This frame holds a hip drive's gear unit behind the pelvis; 300 a year serve both sides, the left ones given half a turn about the motor axis. From that axis, with x toward the hip, y up and z rearward from the cover's outside, it meets the gear housing (56 mm spigot, face at z 20, four M3 screws on a 69 mm circle, the first on x), a 21 x 5 mm drum bearing at z 2.8 that slides out with it and needs 0.2 mm end play, the corner beam (face at z 12; at y ±9, M4 at x 53 and 73, 4 mm dowels at x 63), the slide guide (face at y -46; M4 at x ±38, z 6.5 and 15.5), board posts (M3 at x ±39, y ±30, face at z 20) and the cover itself (2 mm wall, so face at z 2; two M3 screws from its outside at x -39, y ±30). Two ropes leave a 43.6 mm drum toward the hip at y ±20, pulling 1,000 N together, and the beam can bring 40 N m about x.

Several bores and faces must lie true to one axis, and the frame should be light, so it is milled from 7075 plate. The body is 86 x 92 x 18 mm. Everything is alike above and below the x axis, including the guide's threads on both edges, so one piece fits either side.

A tail of 28 x 10 mm reaches out to the beam between the two ropes. If it takes the whole 40 N m in torsion, its solid neck sees about 55 MPa. Channels beside it let the ropes out.

The drum bearing's seat is 0.01 mm over size, so that it slides, and 0.2 mm deeper than the bearing needs. Edge pockets go down to a 3 mm floor, but leave a land round the upper and lower gear housing screws and full-depth pillars for the guide's threads. Round windows save more weight.

CAD program (FreeCAD, mm):

```python
"""Rear frame. Carries the gear housing and the drum's front bearing. Turned over, it serves the other side."""

import FreeCAD as App
import Part
from FreeCAD import Vector
from math import cos, radians, sin, tan


def polar(r, angle):
    return (r * cos(radians(angle)), r * sin(radians(angle)))


def circle_of(count, d, first=0):
    return [polar(d / 2, first + 360 * k / count) for k in range(count)]


def both_sides(half):
    """A right half outline and its mirror image about the y axis."""
    return [*half, *((-p[0], *p[1:]) for p in half[::-1] if p[0])]


def over_and_under(half):
    """An upper half outline and its mirror image about the x axis."""
    return [*half, *((p[0], -p[1], *p[2:]) for p in half[::-1] if p[1])]


def oblong(x0, x1, y0, y1, r=0):
    return [(x0, y0, r), (x1, y0, r), (x1, y1, r), (x0, y1, r)]


SIDES = (-1, 1)
INNER_Y = -140
PIN_GRIP = 0.03
FRAME_Z, FRAME_TOP, FRAME_FLOOR, DRUM_FLOOR, FRAME_HALF, TAIL_TOP, PILOT_D = 2, 20, 5, 7.8, (43, 46), 12, 56
GEAR_SCREWS = circle_of(4, 69)
GEAR_SCREW_SEAT = 5.4
STANDOFFS = over_and_under(both_sides([(39, 30)]))
FRAME_WINDOWS = circle_of(6, 39, 30)
BEAM_HALF = 14
TAIL_SCREWS, TAIL_DOWELS = over_and_under([(53, 9), (73, 9)]), over_and_under([(63, 9)])
BAR_Y = -175
GUIDE_SCREWS = both_sides([(38, 19.5), (38, 28.5)])
PITCH = {2.5: 0.45, 3: 0.5, 4: 0.7, 5: 0.8}


def outline(points):
    """A face through corners (x, y, corner radius)."""
    corners, edges = [], []
    for k, (px, py, r) in enumerate(points):
        here = Vector(px, py, 0)
        if r > 0:
            before, after = points[k - 1], points[(k + 1) % len(points)]
            back = (Vector(before[0], before[1], 0) - here).normalize()
            on = (Vector(after[0], after[1], 0) - here).normalize()
            half = back.getAngle(on) / 2
            middle = (back + on).normalize()
            corners.append((here + back * (r / tan(half)), here + middle * (r / sin(half) - r), here + on * (r / tan(half))))
        else:
            corners.append((here,))
    for corner, following in zip(corners, [*corners[1:], corners[0]]):
        if len(corner) > 1:
            edges.append(Part.Arc(*corner).toShape())
        if (following[0] - corner[-1]).Length > 1e-6:
            edges.append(Part.LineSegment(corner[-1], following[0]).toShape())
    return Part.Face(Part.Wire(edges))


def pad(points, start, end):
    """Feature: an outline extruded between two heights."""
    face = outline(points)
    face.translate(Vector(0, 0, start))
    return face.extrude(Vector(0, 0, end - start))


def pocket(part, points, start, end):
    return part.cut(pad(points, start, end))


def holes(part, centres, d, start, end):
    """Feature: round holes between two heights."""
    return part.cut([Part.makeCylinder(d / 2, end - start, Vector(px, py, start)) for px, py in centres])


def tapped(part, points, size, depth, way):
    """Feature: blind threads, drawn at the major diameter, with the tap drill three pitches deeper."""
    part = part.cut([Part.makeCylinder(size / 2, depth, p, way) for p in points])
    return part.cut([Part.makeCylinder((size - PITCH[size]) / 2, depth + 3 * PITCH[size], p, way) for p in points])


CENTRE = [(0, 0)]
DRUM_BEARING_Z, DRUM_SEAT = DRUM_FLOOR - 5, 21.01  # 21 H7: the 6801 comes out with the gear unit when a rope is changed
DRUM_PLAY = 0.2  # end play under the 6801, so that the gear housing's screws don't clamp the drum's bearings

x, y = FRAME_HALF
frame = pad(over_and_under([(78, BEAM_HALF, 2), (x, BEAM_HALF, 6.5), (x, y, 1), (-x, y, 1)]), FRAME_Z, TAIL_TOP)
frame = frame.fuse(pad(oblong(-x, x, -y, y, 1), TAIL_TOP, FRAME_TOP)).removeSplitter()
for way in SIDES:
    frame = pocket(frame, [(px, way * py, r) for px, py, r in both_sides([(33, y + 5, 0), (33, 30.5, 3.5), (5, 30.5, 3.5), (5, 39.5, 4)])], FRAME_FLOOR, FRAME_TOP)
    frame = pocket(frame, oblong(-x - 1, 0, way * 6, way * 25.5), DRUM_FLOOR, FRAME_TOP)
    frame = pocket(frame, oblong(0, 80, way * BEAM_HALF, way * 25.5), DRUM_FLOOR, FRAME_TOP)  # rope way
frame = frame.removeSplitter()
frame = holes(frame, CENTRE, PILOT_D, DRUM_FLOOR - DRUM_PLAY, FRAME_TOP)
frame = holes(frame, CENTRE, DRUM_SEAT, DRUM_BEARING_Z - DRUM_PLAY, DRUM_FLOOR)
frame = holes(frame, CENTRE, 18, FRAME_Z, DRUM_BEARING_Z)
frame = holes(frame, FRAME_WINDOWS + over_and_under([(-33.5, 16)]), 14, FRAME_Z, DRUM_FLOOR)
frame = holes(frame, over_and_under(both_sides([(13, 37.5), (25.5, 37.5)])) + [(57, 0), (69, 0)], 9.5, FRAME_Z, TAIL_TOP)
frame = holes(frame, GEAR_SCREWS, 3.4, FRAME_Z, FRAME_TOP)
frame = holes(frame, GEAR_SCREWS, 6.5, FRAME_Z, GEAR_SCREW_SEAT)
frame = tapped(frame, [Vector(px, py, FRAME_TOP) for px, py in STANDOFFS if px > 0], 3, 7, Vector(0, 0, -1))
# the left standoffs' holes go through, with a thread at each end
through = [p for p in STANDOFFS if p[0] < 0]
frame = holes(frame, through, 3, FRAME_TOP - 7, FRAME_TOP)
frame = holes(frame, through, 3, FRAME_Z, FRAME_Z + 7)
frame = holes(frame, through, 2.5, FRAME_Z, FRAME_TOP)
frame = holes(frame, TAIL_SCREWS, 4, FRAME_Z, TAIL_TOP)
frame = holes(frame, TAIL_DOWELS, 4 - PIN_GRIP, FRAME_Z, TAIL_TOP)
for way in SIDES:
    frame = tapped(frame, [Vector(px, way * y, INNER_Y - BAR_Y - py) for px, py in GUIDE_SCREWS], 4, 9, Vector(0, -way, 0))

result = frame.removeSplitter()
Part.show(result)
```
